This pinion sits on the end of a servomotor and drives a robot's base axis. Take the motor's flange face as datum and measure down the shaft. The shaft is 24 mm thick, ends at 24 mm, and has a 14 H6 socket 23 mm deep in its end; there is no other way to hold the pinion. The wheel it drives has 45 teeth of module 2, lies from 46 to 62 mm, and its axis is 69 mm away. Motor and pinion go in together, down a 58 mm bore. Peak torque is 21 N·m in both directions, speed 3,500 rpm, in gear oil. The joint in the socket must never slip, since the motor's resolver knows the arm's position only through it. 1,500 a year.

With no key and no screw, the joint has to be a press fit. The shank is 14.034 mm, ground to s6, and 22 mm long, so it stops 1 mm short of the socket's floor. It is estimated to hold 56 N·m even in the loosest pair, against 21.

The centre distance gives 24 teeth. They are 18 mm long, from 45 to 63 mm, and overlap the wheel by 1 mm at each end. At 52 mm over the tips the pinion clears its bore by 3 mm. A 22 mm neck joins teeth and shank, and its shoulder seats on the shaft's end.

The tooth force, about 930 N, acts 30 mm beyond that shoulder and bends the 14 mm shank to 104 MPa. 16MnCr5, hobbed and case-hardened, suits both that and the reversing flanks.

The model, in CadQuery:

```python
"""Base pinion, with its toothed end at z = 0 and its shank upward; the motor's flange face lies at z = 63."""

import math
import cadquery as cq


def polar(radius, angle):
    return radius * math.cos(angle), radius * math.sin(angle)


BACKLASH = 0.1
MOTOR_SHAFT = 24
SHANK = 22
SHANK_D = 14
SHANK_FIT = 0.017  # on the radius of a pinion's shank, by its size: s6 in the motor's H6 socket
MOTOR_1_PAD = 262
MODULE, TEETH, TEETH_END = 2, 24, 18
CENTRE_GEAR_Z = 200
PINION_1_REACH = MOTOR_1_PAD - CENTRE_GEAR_Z + 1
NECK = 22

pitch = MODULE * TEETH / 2
tip = pitch + MODULE
pressure = math.radians(20)


def gap_angle(radius):
    """Half the angle between two 20 degree involute teeth at that radius."""
    here = math.acos(min(pitch * math.cos(pressure) / radius, 1))
    return (math.pi * MODULE / 2 + BACKLASH) / (2 * pitch) + math.tan(here) - here - math.tan(pressure) + pressure


def flank(radius, side):
    return polar(radius, side * gap_angle(radius))


# A pinion whose shank is pressed into the motor's shaft; reach is from its end to the motor's flange.
shoulder, shank = PINION_1_REACH - MOTOR_SHAFT, SHANK_D / 2 + SHANK_FIT
top = shoulder + SHANK
bend = 1 - math.sqrt(0.5)

blank = (
    cq.Workplane("XZ")
    .moveTo(0, 0)
    .lineTo(tip - 0.5, 0)
    .lineTo(tip, 0.5)
    .lineTo(tip, TEETH_END)
    .lineTo(NECK / 2 + 1, TEETH_END)
    .threePointArc((NECK / 2 + bend, TEETH_END + bend), (NECK / 2, TEETH_END + 1))
    .lineTo(NECK / 2, shoulder)
    .lineTo(shank, shoulder)
    .lineTo(shank, top - 0.6)
    .lineTo(shank - 0.6, top)
    .lineTo(0, top)
    .close()
    .revolve(360, (0, 0), (0, 1))
)

root, past = tip - 2.25 * MODULE, tip + 0.35 * MODULE
foot = max(root, pitch * math.cos(pressure))
middle = (foot + past) / 2

gap = (
    cq.Workplane("XY", origin=(0, 0, -1))
    .moveTo(*flank(root, -1))
    .lineTo(*flank(foot, -1))
    .threePointArc(flank(middle, -1), flank(past, -1))
    .lineTo(*flank(past, 1))
    .threePointArc(flank(middle, 1), flank(foot, 1))
    .lineTo(*flank(root, 1))
    .close()
    .extrude(TEETH_END + 2)
    .val()
)
gaps = cq.Workplane("XY").polarArray(0, 180 / TEETH, 360, TEETH).eachpoint(lambda loc: gap.moved(loc))

result = blank.cut(gaps)
```
